- Face of a handheld drone controller, seen and touched all the time.
- Datum: the case's middle, heights above the seam with the lower shell. At the seam the case is 151 wide and runs from y = -55.3 to 55.2. Between the aerials, over x = ±27.3, the lower shell bulges out to y = 57.6.
- Display: 105.5 x 67.2 x 2.9, centred at y = -18.2, face at 6.4. Ribs below press it upward.
- Window pane: 92.2 x 55.7 x 2, centred at y = -15.8.
- Stick rings: 24.4 across where they enter, at (±44.6, 32.8).
- Keys: round, 7 across, at (±22.3, 42.2) and (±60, 42.4); 7.2 square at (±52, -8.3) and (±52, -20.9), each with its outer corner, on the side away from the other key, cut off by 2.2; 16.5 x 8 at (0, 28).
- Four lamps, 1.5 across, 4.6 apart, at y = 39.2.
- Screws of 2.2 mm from below at (±34, 47.5) and (±56, -40). The first pair also clamps aerial feet, 12.5 wide, that pass the rim and end at 1.
- Thumb pressure, parcel drops. 60,000 a year.

A shell with this many openings is cheapest as one moulding, provided they all face the same way. Every opening here does, so the mould needs no slides. ABS takes paint well, and 1.6 mm walls stay stiff under the thumbs. Thick lumps behind such walls would leave sink marks that show. The holes in the two front screw bosses therefore run on to 7.6 mm above the seam, which leaves 1.6 mm under the bezel's face; holes that ended at 4.2 mm would be deep enough for the screws, but would leave 5 mm of solid plastic. The brow over the lower shell's bulge would be a bar up to 4 mm thick if it were solid. It is hollowed from below together with the case wall behind it, so that a single 1.6 mm wall follows its outside.

The face stands 8 mm above the seam, and a bezel rises 1.2 mm more round the screen. The pane drops into it flush. It rests on ledges 1 mm deep along its top and bottom edges only, so the picture keeps the full 92.5 mm width. Bars under the ledges seat the display 0.8 mm below the pane, and short ribs fence it with 0.15 mm of play.

The square and long keys have 0.25 mm of room all round. Lips inside the rim, at the sides and the front, line up the lower shell. Toward the back, where the case narrows, the side lips stop the face only after about 1.5 mm of slide, so in that direction the four screws locate it as well as clamp. They form their threads in 4.6 mm bosses. Two notches in the back rim let the aerial feet through.

CAD program (CadQuery, mm):

```python
"""Upper shell. z = 0 lies 21 below the seam with the lower shell."""

import math
import cadquery as cq

wall = 1.2
draft = 1.0
fit = 0.15                                         # play of a moulded hole on what enters it
case_plan = [(61.5, -55.3, 4), (72, -45, 20), (76, -29, 25), (69, 50.5, 4), (47, 55.2, 40)]
face_plan = [(60, -54.2, 4), (66.8, -43.5, 20), (70.3, -29, 25), (65, 50.3, 3), (47, 54.2, 40)]
bezel_box = (-61, 61, -53, 17.2)
case_wall = 1.6
case_seam = 21
face_z = 29
bezel_z = 30.2
bulge_plan = [(27.3, 50, 0), (27.3, 56, 0), (0, 58.2, 200)]
window_w, window_h, window_y = 92.5, 56, -15.8
stick_at = (44.6, 32.8)
well_d = 26.7
round_keys, round_key_d, key_dish_d = [(22.3, 42.2), (60, 42.4)], 7, 11.5
square_key_x, square_key_ys, square_key_side = 52, (-8.3, -20.9), 7.2
display_w, display_h, display_t, display_drop = 105.5, 67.2, 2.9, 2.4
pane_t = 2
pane_ledge = 1
power_key_at, power_key_l, power_key_w = (0, 28), 16.5, 8
lamp_pitch, lamp_y, lamp_d = 4.6, 39.2, 1.5
sound_slots = [(-24.1, 21.3), (-20.7, 21.3)]
antenna_x = 34
antenna_w = 12.5
display_z = face_z - case_wall
case_screws, case_joint_z = [(antenna_x, 47.5), (56, -40)], 19


def slope(angle):
    return math.tan(math.radians(angle))


def pairs(*points):
    """Each point on the right and on the left."""
    return [(side * x, y) for x, y in points for side in (1, -1)]


def both(half):
    """The whole plan from its right half."""
    return [*half, *((-x, y, r) for x, y, r in reversed(half) if x)]


def flipped(corners, side):
    return corners if side > 0 else [(-x, y, r) for x, y, r in reversed(corners)]


def rect(x0, x1, y0, y1, r=0):
    (x0, x1), (y0, y1) = sorted((x0, x1)), sorted((y0, y1))
    return [(x0, y0, r), (x1, y0, r), (x1, y1, r), (x0, y1, r)]


def outline(corners, z=0.0, inset=0.0):
    """Lines and arcs round anticlockwise corners (x, y, radius), moved in by inset."""
    lift = lambda p: cq.Vector(p.x, p.y, z)
    bends = []
    for before, (x, y, r), after in zip(corners[-1:] + corners[:-1], corners, corners[1:] + corners[:1]):
        corner = cq.Vector(x, y)
        u = (corner - cq.Vector(*before[:2])).normalized()
        v = (cq.Vector(*after[:2]) - corner).normalized()
        turn = math.atan2(u.cross(v).z, u.dot(v))
        inward = cq.Vector(-u.y - v.y, u.x + v.x).normalized()
        p = corner + inward * (inset / math.cos(turn / 2))
        if not r:
            bends.append([lift(p)])
        elif abs(turn) < 1e-6:
            bends.append([lift(p - u * r), lift(p + v * r)])
        else:
            radius = max(r - math.copysign(1, turn) * inset, 0.3)
            back = radius * math.tan(abs(turn) / 2)
            middle = p + inward * math.copysign(radius / math.cos(turn / 2) - radius, turn)
            bends.append([lift(p - u * back), lift(middle), lift(p + v * back)])
    edges = []
    for bend, following in zip(bends, bends[1:] + bends[:1]):
        if len(bend) > 1:
            edges.append(cq.Edge.makeThreePointArc(*bend) if len(bend) == 3 else cq.Edge.makeLine(*bend))
        edges.append(cq.Edge.makeLine(bend[-1], following[0]))
    return cq.Wire.assembleEdges(edges)


def slab(corners, *levels):
    """A ruled loft through levels (z, inset), or (z, inset, corners) where the plan changes."""
    wires = [outline(level[2] if len(level) > 2 else corners, *level[:2]) for level in levels]
    return cq.Workplane(obj=cq.Solid.makeLoft(wires, True))


def drafted(corners, z0, z1, angle=draft, inset=0.0):
    """A plan at z0, narrowing toward z1."""
    return slab(corners, (z0, inset), (z1, inset + abs(z1 - z0) * slope(angle)))


def block(x0, x1, y0, y1, z0, z1, r=0, angle=0):
    return drafted(rect(x0, x1, y0, y1, r), z0, z1, angle)


def post(at, d, z0, z1):
    """A round boss from z0 to its tip at z1, where it is d across."""
    height = abs(z1 - z0)
    return cq.Workplane(obj=cq.Solid.makeCone(
        d / 2 + height * slope(draft), d / 2, height, cq.Vector(*at, z0), cq.Vector(0, 0, z1 - z0)))


def bores(points, d, z0, z1):
    return cq.Workplane(origin=(0, 0, z0)).pushPoints(points).circle(d / 2).extrude(z1 - z0)


def turned(*profile, at=(0, 0)):
    """A profile of (r, z) revolved about a vertical axis."""
    return cq.Workplane("XZ", origin=(*at, 0)).polyline(profile).close().revolve(360, (0, 0), (0, 1))


def pilot(at, z0, z1, d):
    """A blind hole for a thread-forming screw, with a lead-in at its mouth z0."""
    way = math.copysign(1, z1 - z0)
    return turned((0, z0 - way), (d / 2 + 0.2, z0 - way), (d / 2 + 0.2, z0), (d / 2, z0 + 0.3 * way), (d / 2, z1), (0, z1), at=at)


square_keys = [(square_key_x, y) for y in square_key_ys]
lamps = [((k - 1.5) * lamp_pitch, lamp_y) for k in range(4)]


def square_key_plan(sx=1, sy=1):
    """A square with its corner toward (sx, sy) cut off."""
    h, c = square_key_side / 2, 2.2
    corners = [(-h, -h, 0.8), (h, -h, 0.8), (h, h - c, 1), (h - c, h, 1), (-h, h, 0.8)]
    return [(sx * x, sy * y, r) for x, y, r in corners[::sx * sy]]


window_plan = rect(-window_w / 2, window_w / 2, window_y - window_h / 2, window_y + window_h / 2, 0.6)
view_plan = rect(-window_w / 2, window_w / 2, window_y - window_h / 2 + pane_ledge, window_y + window_h / 2 - pane_ledge)
display_y = window_y - display_drop
pane_z = bezel_z - pane_t
power_key_plan = rect(-power_key_l / 2, power_key_l / 2, -power_key_w / 2, power_key_w / 2, power_key_w / 2 - 0.3)


def upper_body(t=0.0):
    """The upper shell as a solid, t under its skin."""
    shell = slab(both(case_plan), (case_seam - t, t), (case_seam + 2 - 0.4 * t, t + 0.06), (face_z - t, 0.55 * t + 0.3 * (t > 0), both(face_plan)))
    return shell.union(slab(rect(*bezel_box, 4), (face_z - t - 0.1, 0.6 + 1.1 * t), (bezel_z - t, 1.5 + 1.1 * t)))


def brow(t):
    return slab(both(bulge_plan), (case_seam - t, t), (case_seam + 2.2 - 0.45 * t, t + 0.06), (case_seam + 3.6 - t, 1.6 + 0.4 * t))


def mount_notches(z0, z1):
    return [block(x - antenna_w / 2 - 0.1, x + antenna_w / 2 + 0.1, 51, 59, z0, z1) for x in (antenna_x, -antenna_x)]


def make_upper_shell():
    part = upper_body().cut(upper_body(case_wall))

    # a brow over the lower shell's bulge, hollowed together with the case wall behind it, so that one wall follows its outside
    part = part.union(brow(0).intersect(block(-30, 30, 54.2, 60, case_seam - 1, face_z)))
    part = part.cut(brow(case_wall))

    # locating lips
    under_skin = upper_body(case_wall / 3)
    lip = (
        slab(both(case_plan), (case_seam - 1.5, case_wall + 0.25), (case_seam + 0.1, case_wall + 0.15), (case_seam + 0.6, 1), (face_z, 1))
        .cut(drafted(both(case_plan), case_seam - 2, face_z + 1, inset=case_wall + 1.4))
        .intersect(under_skin.union(block(-80, 80, -60, 60, case_seam - 2, case_seam)))
    )
    for zone in ((-80, -60, -38, 42), (60, 80, -38, 42), (-45, 45, -60, -50)):
        part = part.union(lip.intersect(block(*zone, face_z + 1, case_seam - 2, angle=draft)))

    # bars above and below the view area seat the display, and carry the pane's ledges; a fence locates the display
    for way in (1, -1):
        edge = window_y + way * window_h / 2
        part = part.union(block(-display_w / 2 + 1, display_w / 2 - 1, edge - way * pane_ledge, edge + way * 1.4, bezel_z - 1, display_z, angle=draft))
    top, bottom, side_x = display_y + display_h / 2 + fit, display_y - display_h / 2 - fit, display_w / 2 + fit
    for x0, x1, y0, y1 in ((side_x, side_x + wall, 3, 12), (side_x, side_x + wall, -48, -39), (32, 42, top, top + wall), (46.5, 51.5, bottom - 1.6, bottom)):
        for side in (1, -1):
            fence = block(side * x0, side * x1, y0, y1, bezel_z - 1, display_z - display_t, angle=draft)
            part = part.union(fence.intersect(under_skin))

    # screw bosses, their holes run on up to the wall against sink marks, and notches for the aerial feet
    for x, y in pairs(*case_screws):
        z = case_joint_z + (3 if y > 0 else 0)
        part = part.union(post((x, y), 4.6, (face_z if y > 0 else bezel_z) - 0.5, z))
        part = part.cut(pilot((x, y), z, face_z - 1.2 if y > 0 else bezel_z - case_wall, 1.75))
    for notch in mount_notches(case_seam - 3, case_joint_z + 3.1):
        part = part.cut(notch)

    # window, stick wells, keys, lamps, sound slots and the two finger scoops
    through = (face_z - 3, bezel_z + 1)
    part = part.cut(slab(window_plan, (pane_z, 0), (bezel_z + 1, 0)))
    part = part.cut(slab(view_plan, *((z, 0) for z in through)))
    part = part.cut(bores(pairs(stick_at), well_d - 2.3 + fit, *through))
    part = part.cut(bores(pairs(*round_keys), round_key_d + 0.5, *through))
    for at in pairs(round_keys[0]):
        part = part.cut(turned((0, face_z - 0.6), (round_key_d / 2, face_z - 0.6), (key_dish_d / 2, face_z), (0, face_z), at=at))
    for x, y in pairs(*square_keys):
        plan = square_key_plan(1 if x > 0 else -1, 1 if y == square_key_ys[0] else -1)
        part = part.cut(slab(plan, *((z, -0.25) for z in through)).translate((x, y, 0)))
    part = part.cut(slab(power_key_plan, *((z, -0.25) for z in through)).translate((*power_key_at, 0)))
    part = part.cut(bores(lamps, lamp_d + 0.2, *through))
    sound_slot = block(-0.65, 0.65, -2.1, 2.1, *through, 0.5).rotate((0, 0, 0), (0, 0, 1), -20)
    for at in sound_slots:
        part = part.cut(sound_slot.translate((*at, 0)))
    for side in (1, -1):
        scoop_plan = flipped([(62.2, -35, 0), (66.8, -32, 1.5), (66.3, -2, 1.5), (62.2, 1.5, 0)], side)
        part = part.cut(slab(scoop_plan, (face_z + 0.1, 0), (face_z - 0.6, 0.9)))
    return part


result = make_upper_shell()
```
